- Takes the heat of an RF power transistor, 5 W in normal use, into the thin floor of an electronics box. 300 a year.
- Floor: flat aluminium sheet, 1.21 thick, which leads the heat forward to a metal block.
- Datum: midway between the front pair of studs in the floor.
- Studs: M3, at 27 left and right, and a second pair 67 behind. They stand 8.8 above the floor and also hold standoffs, which need about 4 mm of thread.
- Transistor: TO-220, its tab at earth potential, fixed by an M3 screw 17.5 ahead of the datum. A thermostat in the same case sits 15.5 to its right. Both screws reach 3.7 below the tabs.
- Free floor: 75 wide, from 40 ahead of the datum to 75 behind it.

The floor alone is too thin to carry 5 W away from a tab of about 1.5 cm². Copper 4.76 mm thick conducts about eleven times as much sideways as the 1.21 mm aluminium, so the heat enters the floor over a wide area.

Two things fix the thickness. The screws reach 3.7 mm down and must not touch the floor, and the studs must keep 4 mm for the standoffs: 8.8 less 4.76 leaves just that.

The plate is 64 × 98 mm, from 26 ahead of the datum to 72 behind, so all four studs clamp it flat. The stud holes are 3.4 mm. The tabs' two holes are tapped M3 right through the copper. The tab is at earth, so it sits on bare metal with no insulator.

The outline is laser-cut, holes are drilled and tapped in a jig, and tumbling takes off the burrs that would hold it off the floor. The price is weight: about 265 g.

The part in FreeCAD (millimetres):

```python
"""Heat spreader.

The origin is the middle of the front edge, on the floor, 26 ahead of the brief's datum; x points to the right, y to the rear.
The y positions among the constants count from a point 135 ahead of the datum; SPREADER_Y is the front edge.
"""

import FreeCAD as App
import Part
from FreeCAD import Vector

M3_CLEAR = 3.4
SPREADER_Y, SPREADER_L = 109, 98
SPREADER_W, SPREADER_T = 64, 4.76
GENERATOR_POSTS = [(x, y) for x in (-27, 27) for y in (135, 202)]
TRANSISTOR_Y, CUT_OUT_X = 117.5, 15.5  # the thermal cut-out lies beside the transistor

spreader = Part.makeBox(SPREADER_W, SPREADER_L, SPREADER_T, Vector(-SPREADER_W / 2, 0, 0))
corners = [e for e in spreader.Edges if abs(e.CenterOfMass.z - SPREADER_T / 2) < 1e-6]
spreader = spreader.makeFillet(3, corners)

holes = [
    Part.makeCylinder(M3_CLEAR / 2, SPREADER_T + 2, Vector(x, y - SPREADER_Y, -1))
    for x, y in GENERATOR_POSTS
]
holes += [
    Part.makeCylinder(1.5, SPREADER_T + 2, Vector(x, TRANSISTOR_Y - SPREADER_Y, -1))
    for x in (0, CUT_OUT_X)
]  # M3
spreader = spreader.cut(holes)

result = spreader
Part.show(result)
```
